A motor-driven piston unit in a laboratory doser stands on this part, which ties its column to a 1.5 mm sheet floor and stops its carriage if it overruns. Measured from the piston's axis (y back) and the floor's top, the column is 26 by 12 mm with its front face at y 72, its end 6 mm up and M4 threads in that end at x ±8, y 79; the floor has M4 clearance holes at x ±18, y −3 and 79. A guide block 27 mm wide, between y 60 and its rail's back at y 73, dips to 1.8 mm above the floor, the carriage works down to 8.5 mm and may land with 240 N, neighbouring units leave 48.5 mm of width, and 300 are needed a year.

The carriage decides the thickness. At 8 mm the plate lies 0.5 mm under the lowest working position, so it stops an overrun early and never touches in normal use.

I mill it from 6061-T6 plate in two set-ups. It is 46 mm wide, inside the 48.5 mm allowed, and 97.5 mm long, which reaches both rows of floor screws. Those four holes are tapped M4 right through, so the unit is fixed from under the floor without loose nuts.

A groove 2 mm deep and 26.1 mm wide takes the column's end and keeps it square while its two screws are tightened. The screws come from below, and their heads are countersunk because the plate lies flat on the floor. A window of 29 by 16 mm lets the guide block dip past the plate with 1 mm free on each side.

CAD program (build123d, mm):

```python
"""Foot plate."""

from typing import NamedTuple
from build123d import *

PITCH = {2: 0.4, 2.5: 0.45, 3: 0.5, 4: 0.7, 5: 0.8, 6: 1, 8: 1.25}
CLEAR = {2: 2.4, 2.5: 2.9, 3: 3.4, 4: 4.5, 6: 6.6}
PLATE_T = 8
REBATE = 2
FOOT_W = 46
FOOT_FRONT = -12
COLUMN_Y, COLUMN_W, COLUMN_T, COLUMN_SCREW_X = 72, 26, 12, 8
COLUMN_BACK = COLUMN_Y + COLUMN_T
GUIDE_W = 27
DRIVE_SCREWS = [(x, y) for x in (-18, 18) for y in (-3, 79)]
COLUMN_SCREWS = [(x, COLUMN_Y + COLUMN_T / 2) for x in (-COLUMN_SCREW_X, COLUMN_SCREW_X)]
FOOT_SCREWS = [(x, y + 1) for x, y in COLUMN_SCREWS]


class Holes(NamedTuple):
    """A row of like holes in one face. kind: drill, flat (flat bottom), ream or tap."""
    what: str
    face: Plane
    points: list
    d: float
    depth: float
    kind: str = "drill"
    through: bool = True
    head: tuple = ()  # counterbore: diameter, depth
    sink: float = 0  # countersink or lead-in: diameter
    pitch: float = 0


def face_at(origin, out, x_dir=(1, 0, 0)):
    return Plane(origin=origin, x_dir=x_dir, z_dir=out)


def top(z):
    return Plane.XY.offset(z)


def tapped(what, face, points, size, depth, through=False):
    return Holes(what, face, points, size, depth, "tap", through, pitch=PITCH[size])


def below(points):
    """The same places, as the underside has them."""
    return [(x, -y) for x, y in points]


UNDER = face_at((0, 0, 0), (0, 0, -1))


def drill(rows):
    for row in rows:
        with Locations(row.face), Locations(*row.points):
            if row.head:
                CounterBoreHole(row.d / 2, row.head[0] / 2, row.head[1], row.depth)
            elif row.sink:
                CounterSinkHole(row.d / 2, row.sink / 2, row.depth, counter_sink_angle=90)
            else:
                Hole(row.d / 2, row.depth)
            if row.kind == "tap" and not row.through:
                Hole((row.d - row.pitch) / 2, row.depth + 3 * row.pitch)
            if row.kind == "ream" and not row.through:
                Hole(row.d / 2 - 0.1, row.depth + 1)


FOOT_BACK, GUIDE_WINDOW = COLUMN_BACK + 1.5, (0, COLUMN_Y - 6, GUIDE_W + 2, 16, 3)  # x, y, width, length, radius
FOOT_PLATE_HOLES = [
    tapped("chassis screws", top(PLATE_T), DRIVE_SCREWS, 4, PLATE_T, through=True),
    Holes("column screws", UNDER, below(FOOT_SCREWS), CLEAR[4], PLATE_T, sink=9.1),
]

with BuildPart() as plate:
    with BuildSketch():
        with Locations((0, (FOOT_FRONT + FOOT_BACK) / 2)):
            RectangleRounded(FOOT_W, FOOT_BACK - FOOT_FRONT, 3)
        with Locations(GUIDE_WINDOW[:2]):  # rail and block dip into it
            RectangleRounded(*GUIDE_WINDOW[2:], mode=Mode.SUBTRACT)
    extrude(amount=PLATE_T)
    with Locations((0, COLUMN_Y, PLATE_T)):  # groove for the column
        Box(COLUMN_W + 0.1, FOOT_BACK - COLUMN_Y, REBATE, align=(Align.CENTER, Align.MIN, Align.MAX), mode=Mode.SUBTRACT)
    drill(FOOT_PLATE_HOLES)

result = plate.part
```
